- 1,200 a year are needed, four to a unit.
- Lines a hole in a floating aluminium plate that slides 3 mm up and down a fixed stainless screw, and meets the screw's head as the upper stop.
- Datum: floor of a 7 mm counterbore in the plate, z up. From there a reamed 5.5 mm H7 hole runs down 3.2 mm to the plate's underside, which lands on a flat base.
- Screw: shoulder 4 mm across; head 6 mm across, its underside at z = 0.8 when the plate is up. The first 1 mm below the head is undercut to 3.8 mm.
- The plate tilts by up to 2.3° and must not jam. Besides the angle itself, tilt and scatter of the hole spacing use up to 0.13 mm of play on the diameter.
- Light running load, a few newtons. No grease; 70% ethanol, up to 80 °C.

Running dry on stainless steel under a few newtons suits acetal, which also softens the stop against the head. The part is round with one flange, so it is turned from rod in one chucking.

Tilt decides the bore. With a 2.5 mm bearing land, 2.3° takes 0.10 mm, and the hole spacing brings that to 0.23 mm. I bore 4.3 mm for 0.3 mm of play; the press fit may close it by about 0.03 mm. A longer land would eat up the rest.

The mouth widens to 4.6 mm over the top 1.3 mm, so the land starts at z = -0.5, below the screw's undercut, which ends at -0.2. The flange is 0.8 mm thick to meet the head, and 6.8 mm across to pass the counterbore. The shank is 5.53 mm, a 0.03 mm press, with a chamfer to start it. At 3 mm long it stays 0.2 mm inside the plate, so it never touches the base.

The part in FreeCAD (millimetres):

```python
"""Guide bush. The flange's underside lies on z = 0."""

import FreeCAD as App
import Part
from FreeCAD import Vector

EDGE_BREAK = 0.3
BUSH_SEAT_D, BUSH_PRESS, BUSH_L = 5.5, 0.03, 3.8  # pressed into reamed H7 seats
FLANGE_D, FLANGE_T = 6.8, 0.8  # a stock bush's 9.5 flange would not pass the counterbore
GUIDE_D = 4.3  # play for the plate's tilt, and for the scatter of the hole spacing
MOUTH_D, MOUTH_DEPTH = 4.6, 1.3  # keeps the bearing land below the bolt's undercut

bottom = FLANGE_T - BUSH_L

bush = Part.makeCylinder((BUSH_SEAT_D + BUSH_PRESS) / 2, BUSH_L - FLANGE_T, Vector(0, 0, bottom))
bush = bush.makeChamfer(EDGE_BREAK, [e for e in bush.Edges if abs(e.CenterOfMass.z - bottom) < 1e-4])
bush = bush.fuse(Part.makeCylinder(FLANGE_D / 2, FLANGE_T)).removeSplitter()
bush = bush.cut(Part.makeCylinder(GUIDE_D / 2, BUSH_L + 2, Vector(0, 0, bottom - 1)))
bush = bush.cut(Part.makeCone(GUIDE_D / 2, MOUTH_D / 2, MOUTH_DEPTH, Vector(0, 0, FLANGE_T - MOUTH_DEPTH)))

result = bush
Part.show(result)
```
